A robot has two folding arms. In each shoulder a toothed pulley stands still on a fixed post while the arm turns round it, and so drives the elbow. Two per robot: 400 a year.

Datum: the post's flange face and axis.
- Post: flange 44 mm across, spigot 16 mm across and 10.5 mm high. Six M4 threads on a 34 mm circle, every 60° from 0°. A 4 mm dowel on the same circle at 90° stands 3 mm proud.
- Belt: round-tooth, 5 mm pitch, 15 mm wide, middle 9.75 mm above the face. It goes on from above. Only the elbow's pulley keeps it from climbing.
- The elbow's pulley has 32 teeth and must turn twice as far as the arm.
- A groove must lie at +37.5° on the right post and at -37.5° on the left. One piece should serve both.
- Above 19 mm a hose sweeps round.
- Peak torque 23 N m; no backlash.

Twice 32 gives 64 teeth, a pitch diameter of 101.9 mm and a belt pull of 23 / 0.0509 = 452 N at peak.

The two groove angles are the hard part. Teeth stand every 5.625°, and the screw pattern repeats every 60°, which is 10.67 teeth. Turned by +60° the pulley brings a groove to exactly +37.5°; turned by -60°, to -37.5°. So there are two dowel holes, 60° either side of the post's dowel, and each arm uses one.

A rim 1.5 mm thick below the teeth stops the belt from dropping. There is none above, so the belt slides on. The teeth end at 18 mm, under the hose.

The disc is dished to 88 mm across, down to a 5.5 mm web. That saves 0.2 kg, allows short screws, and leaves 4.2 mm under the grooves. It is turned from 6061-T6; grooves, screw holes and dowel holes are then cut in one set-up, because their angles depend on each other.

CAD program (build123d, mm):

```python
"""Shoulder pulley."""

import math
from build123d import *

BELT_5 = dict(pitch=5, width=15, land=0.57, back=1.2, tooth=3.1, height=2.06, depth=2.16, tip=0.45, face=16.5)
RIM_OVER = 4
BLANK_OVER = 3
ANCHOR_CIRCLE = 34
ANCHOR_PILOT = 16
POSE = 37.5
SHOULDER_TEETH = 64
SHOULDER_RIM, SHOULDER_WEB, SHOULDER_DISH = 1.5, 5.5, 88
CLEAR = {2: 2.4, 3: 3.4, 4: 4.5, 5: 5.5, 6: 6.6}
PRESS = 0.02
HIGH = (Align.CENTER, Align.CENTER, Align.MAX)


def polar(r, angle):
    return r * math.cos(math.radians(angle)), r * math.sin(math.radians(angle))


def ring(d, count, start=0, at=(0, 0)):
    return [(at[0] + x, at[1] + y) for x, y in (polar(d / 2, start + 360 * k / count) for k in range(count))]


def turned_by(points, angle):
    c, s = polar(1, angle)
    return [(x * c - y * s, x * s + y * c) for x, y in points]


def above(points, z):
    return [Pos(x, y, z) for x, y in points]


def prism(outline, z0, z1, mode=Mode.ADD):
    extrude(outline.moved(Pos(0, 0, z0)), amount=z1 - z0, dir=(0, 0, 1), mode=mode)


def drill(places, d, depth):
    with Locations(*places):
        Cylinder(d / 2, depth, align=HIGH, mode=Mode.SUBTRACT)


def lathe(profile):
    """A solid of revolution about z from (diameter, z, chamfer) corners."""
    with BuildSketch(Plane.XZ) as section:
        with BuildLine():
            Polyline([(d / 2, z) for d, z in chamfered(profile)], close=True)
        make_face()
    revolve(section.sketch, Axis.Z)


def chamfered(profile):
    corners = []
    for k, (d, z, *size) in enumerate(profile):
        for other in (profile[k - 1], profile[(k + 1) % len(profile)]) if size else ():
            step = size[0] / math.hypot((other[0] - d) / 2, other[1] - z)
            corners.append((d + (other[0] - d) * step, z + (other[1] - z) * step))
        if not size:
            corners.append((d, z))
    return corners


def pitch_r(belt, teeth):
    return teeth * belt["pitch"] / (2 * math.pi)


def tip_d(belt, teeth):
    return round(2 * (pitch_r(belt, teeth) - belt["land"]), 2)


def groove_centres(belt, teeth):
    """Radii of the centres of a groove and of its rounded edges, and the angle between them."""
    tip, r = tip_d(belt, teeth) / 2, belt["tooth"] / 2
    groove, edge = tip - belt["depth"] + r, tip - belt["tip"]
    return groove, edge, math.degrees(math.acos((groove**2 + edge**2 - (r + belt["tip"]) ** 2) / (2 * groove * edge)))


def cut_teeth(belt, teeth, z):
    """Leaves the teeth standing in a blank, from z upward; a groove lies on +x."""
    tip, (groove, edge, angle), pitch = tip_d(belt, teeth) / 2, groove_centres(belt, teeth), 360 / teeth
    share = belt["tooth"] / (belt["tooth"] + 2 * belt["tip"])
    x, y = polar(edge, angle)
    x, y = groove + (x - groove) * share, y * share  # where the edge runs into the groove
    with BuildSketch() as waste:
        Circle(tip + RIM_OVER / 2 - 0.1)
        with BuildLine():
            for k in range(teeth):
                a, b, root, c, d, e = turned_by([polar(tip, -angle), (x, -y), (tip - belt["depth"], 0), (x, y), polar(tip, angle), polar(tip, pitch - angle)], k * pitch)
                RadiusArc(a, b, -belt["tip"])
                ThreePointArc(b, root, c)
                RadiusArc(c, d, -belt["tip"])
                RadiusArc(d, e, -tip)
        make_face(mode=Mode.SUBTRACT)
    prism(waste.sketch, z, z + belt["face"], Mode.SUBTRACT)


def in_mesh(teeth, heading):
    """Of the six ways to screw a pulley on, the one that turns a groove to this heading."""
    return min(range(-120, 240, 60), key=lambda turn: (round(abs(math.remainder(heading - turn, 360 / teeth)), 3), abs(turn)))


ANCHOR_DOWEL = (0, ANCHOR_CIRCLE / 2)
UPPER_HEADINGS = (POSE, 180 - POSE)
SHOULDER_PULLEY_TURNS = [in_mesh(SHOULDER_TEETH, heading - turn) for heading, turn in zip(UPPER_HEADINGS, (0, 180))]  # on the right and the left post


def shoulder_pulley_profile():
    tip, top = tip_d(BELT_5, SHOULDER_TEETH), SHOULDER_RIM + BELT_5["face"]
    return [(ANCHOR_PILOT, 0, 0.5), (tip + RIM_OVER, 0, 0.3), (tip + RIM_OVER, SHOULDER_RIM), (tip + BLANK_OVER, SHOULDER_RIM), (tip + BLANK_OVER, top), (SHOULDER_DISH, top, 0.5), (SHOULDER_DISH, SHOULDER_WEB), (ANCHOR_PILOT, SHOULDER_WEB)]


with BuildPart() as pulley:
    lathe(shoulder_pulley_profile())
    cut_teeth(BELT_5, SHOULDER_TEETH, SHOULDER_RIM)
    drill(above(ring(ANCHOR_CIRCLE, 6), SHOULDER_WEB), CLEAR[4], SHOULDER_WEB)
    drill(above([turned_by([ANCHOR_DOWEL], -turn)[0] for turn in SHOULDER_PULLEY_TURNS], SHOULDER_WEB), 4 + PRESS, SHOULDER_WEB)  # dowel, right or left

result = pulley.part
```
